The rotor chamber needs a floor between the cooled bowl and the motor space below. Datum: motor axis and the floor's top face; angles run anticlockwise from the right.

- Around it: a steel guard cylinder, 470 mm inside, wall 5 mm. Its slots at 65°, 115°, 245° and 295° are 16.7 mm wide, open below, and end at the datum.
- On top: the bowl's seat ring, 235 to 249 mm across, held from below by three 2.9 mm tapping screws on radius 121 at 90°, 210° and 330°.
- Inside that: a stop plate with eight M6 screws on radius 108, every 45° from 0°, worked only from above.
- The motor's 194 mm mounting plate must pass through.
- A probe grommet needs a 14 mm hole on radius 160 at 270°.

A lost bucket pushes the stop plate sideways with at least 41 kN. Condensation is possible. 600 a year.

Everything that meets this floor is flat or a hole, so I cut it by laser from 4 mm S235 sheet. It is welded into the guard and powder-coated against condensation.

The disc is 469.8 mm across, which leaves 0.1 mm a side to the guard. Four tabs 16 mm wide run up the guard's slots and stop at their ends, so they set the height before welding. 

The central hole is 198 mm, 2 mm a side more than the motor's plate. The stop plate's screws go into M6 threads in the floor itself, because nobody can hold nuts below. Between these threads and the hole 6 mm of steel remains. Shared evenly, 41 kN presses on the screws' seats with 41,000 / (8 × 6 × 4) = 214 MPa, below the yield of 235. The bucket pulls from higher up and adds to that, so this joint has to be tested.

The model, in CadQuery:

```python
"""Chamber floor."""

from math import cos, radians, sin
import cadquery as cq

PLATE = 4
GUARD_R = 240
GUARD_T = 5
FLOOR_TABS, TAB, FLOOR_HOLE = (65, 115, 245, 295), 16, 99
SEAT_SCREW_R = 121
PROBE_R = 160
STOP_SCREW_R = 108
STOP_SCREWS = range(0, 360, 45)
RING_SCREWS = (90, 210, 330)


def polar(radius, angle):
    return radius * cos(radians(angle)), radius * sin(radians(angle))


part = (
    cq.Workplane("XY")
    .circle(GUARD_R - GUARD_T - 0.1)  # the guard is drawn shut round it before its seam is welded
    .circle(FLOOR_HOLE)  # the motor and its plate pass through
    .extrude(-PLATE)
)

tab = (
    cq.Workplane("XY")
    .center(GUARD_R - GUARD_T, 0)
    .rect(2 * GUARD_T - 1, TAB)
    .extrude(-PLATE)
)
for a in FLOOR_TABS:
    part = part.union(tab.rotate((0, 0, 0), (0, 0, 1), a))

for d, radius, angles in ((6, STOP_SCREW_R, STOP_SCREWS), (3.1, SEAT_SCREW_R, RING_SCREWS), (14, PROBE_R, [270])):
    holes = (
        cq.Workplane("XY")
        .pushPoints([polar(radius, a) for a in angles])
        .circle(d / 2)
        .extrude(-PLATE)
    )
    part = part.cut(holes)

result = part
```
